The back and both side walls of an outdoor, wall-mounted electrical box. Sizes run from the middle of the body's lower front edge.
- Body: 700 wide, 585 high, 220 mm deep. A floor, a header and a rain hood close its ends.
- Opening: 636 × 488 mm, starting 29 mm up. The door's 17 mm foam bead needs a flat rim 17 mm in front of the body.
- Left wall: hinge screws M5, 10.5 mm back, 82, 120, 426 and 464 mm up.
- Right wall: latch screws M4, 42 and 66 mm back, 101 and 445 mm up.
- Each side: an M20 breather, 100 mm back, 530 mm up.
- Back: a 298 × 60 mm heat-sink stem passes through, centred 81 mm left and 462 mm up. Ten M4 screws: rows 50 mm above and below, pitch 78.
- IP65, −20 to +45 °C.
- The complete box may weigh 45 kg.
- 2,000 a year.

These walls carry the door and heat sink, keep rain out and must stay light. Laser-cut, folded DC01 needs no mould, which suits 2,000 a year.

Back and sides are one blank, so the rear corners are bends and not seams that could leak. Each front edge turns 32 mm inward, 17 mm forward and 11 mm outward again. The last face meets the foam bead, and the channel behind it leads water round the opening. The front corners are cut as mitres for the floor and header.

The sheet is 1.5 mm. The shell has about 0.7 m², so 2 mm would add 0.7 × 0.5 × 7.85 = 2.7 kg.

Such thin sheet holds no useful thread. The 5.4 and 6.4 mm holes therefore take M4 and M5 clinch nuts with closed ends, which stop water following the screws. The 302 × 64 mm window leaves 2 mm round the stem. Powder goes on after welding, so it covers the seams too.

The part in CadQuery (millimetres):

```python
"""Body shell."""

import cadquery as cq

BODY_W, BODY_H, BODY_D = 700, 585, 220
SHEET = 1.5  # every inside bend radius is one thickness
BEND = 2 * SHEET
OPEN_W, OPEN_H = 636, 488
LIP_OUT, LIP_W, LIP_CORNER = 17, 11, 5
DOOR_H = 546
DOOR_GAP = 4
DOOR_MID = DOOR_H / 2
SILL = DOOR_MID - OPEN_H / 2
LINTEL = BODY_H - SILL - OPEN_H
FITTING_HEIGHTS = [DOOR_MID - 172, DOOR_MID + 172]  # hinges and latches
HINGE_Y = -DOOR_GAP / 2
HINGE_SCREW_OFF, HINGE_SCREW_PITCH = 12.5, 38
HINGE_SCREW_HEIGHTS = [h + s * HINGE_SCREW_PITCH / 2 for h in FITTING_HEIGHTS for s in (-1, 1)]
LATCH_Y = 40
LATCH_SCREWS = [-2, -26]
GLAND_PLAY = 0.3
BREATHER_Y = 100
BREATHER_HEIGHT = 530
BREATHER_THREAD = 20
DIODE_ROW = 462
SPREADER_X = -81
SPREADER_L = 298
WINDOW = (SPREADER_L + 4, 64)
FIN_PITCH = 13
SINK_SCREWS = [(k * FIN_PITCH, y) for k in range(-12, 13, 6) for y in (-50, 50)]  # into the back wall
CLINCH = {3: (4.2, 6.3, 1.5), 4: (5.4, 7.9, 2), 5: (6.4, 8.7, 2)}


def flipped(points):
    """The mirror image of a line of points."""
    return [(-x, y) for x, y in reversed(points)]


def both_sides(points):
    """A line of points on the right, carried on by its mirror image."""
    return [*points, *flipped(points)]


def upright_at(points):
    """A filter for the upright edges at these points and at their mirror images."""
    return lambda e: any(
        abs(abs(e.Center().x) - x) < 0.01 and abs(e.Center().y - y) < 0.01 for x, y in points
    )


def mitre_zone(margin):
    """The share of the front frame that belongs to the floor or the header, whose outside is at z = 0."""
    neck, rim = OPEN_W / 2 + BEND, OPEN_W / 2 + LIP_W
    throat = [(neck, margin - BEND), (neck, margin)]
    flange = (
        cq.Workplane("XZ")
        .polyline(both_sides([(BODY_W / 2, 0), (BODY_W / 2, BEND), (BODY_W / 2 - BEND, BEND), *throat]))
        .close()
        .extrude(-BEND)
    )
    lip = (
        cq.Workplane("XZ")
        .polyline(both_sides([(rim, 0), (rim, margin - LIP_W), *throat]))
        .close()
        .extrude(LIP_OUT)
    )
    return flange.union(lip)


def lip_corners(margin):
    """What is taken off to round the lip's four corners."""
    plane = cq.Workplane("XZ", origin=(0, -LIP_OUT, margin + OPEN_H / 2))
    kept = (
        plane.rect(OPEN_W + 2 * LIP_W, OPEN_H + 2 * LIP_W)
        .extrude(-SHEET)
        .edges("|Y")
        .fillet(LIP_CORNER)
    )
    return plane.rect(BODY_W, BODY_H).extrude(-SHEET).cut(kept)


# the two faces of the bent sheet, from the lip's rim to the back corner
neck, rim, wall = OPEN_W / 2, OPEN_W / 2 + LIP_W, BODY_W / 2
outside = [(rim, SHEET - LIP_OUT), (neck + SHEET, SHEET - LIP_OUT), (neck + SHEET, 0), (wall, 0), (wall, BODY_D)]
inside = [
    (rim, -LIP_OUT),
    (neck, -LIP_OUT),
    (neck, SHEET),
    (wall - SHEET, SHEET),
    (wall - SHEET, BODY_D - SHEET),
]

shell = (
    cq.Workplane("XY")
    .polyline([*both_sides(outside), *reversed(both_sides(inside))])
    .close()
    .extrude(BODY_H - SHEET)
)
shell = shell.edges("|Z").filter(upright_at(inside[1:3] + outside[3:])).fillet(BEND)
shell = shell.edges("|Z").filter(upright_at(outside[1:3] + inside[3:])).fillet(SHEET)

shell = (
    shell.cut(mitre_zone(SILL))
    .cut(mitre_zone(LINTEL).rotate((0, 0, 0), (0, 1, 0), 180).translate((0, 0, BODY_H)))
    .cut(lip_corners(SILL))
)

breathers = (
    cq.Workplane("YZ")
    .center(BREATHER_Y, BREATHER_HEIGHT)
    .circle((BREATHER_THREAD + GLAND_PLAY) / 2)
    .extrude(BODY_W, both=True)
)
hinges = (
    cq.Workplane("YZ")
    .pushPoints([(HINGE_Y + HINGE_SCREW_OFF, h) for h in HINGE_SCREW_HEIGHTS])
    .circle(CLINCH[5][0] / 2)
    .extrude(-BODY_W)
)
latches = (
    cq.Workplane("YZ")
    .pushPoints([(LATCH_Y - x, h) for x in LATCH_SCREWS for h in FITTING_HEIGHTS])
    .circle(CLINCH[4][0] / 2)
    .extrude(BODY_W)
)
shell = shell.cut(breathers).cut(hinges).cut(latches)

# window for the heat spreader, and the sink's nuts
back = cq.Workplane("XZ", origin=(SPREADER_X, BODY_D, DIODE_ROW))
window = back.rect(*WINDOW).extrude(SHEET).edges("|Y").fillet(2)
nuts = back.pushPoints(SINK_SCREWS).circle(CLINCH[4][0] / 2).extrude(SHEET)
shell = shell.cut(window).cut(nuts)

result = shell
```
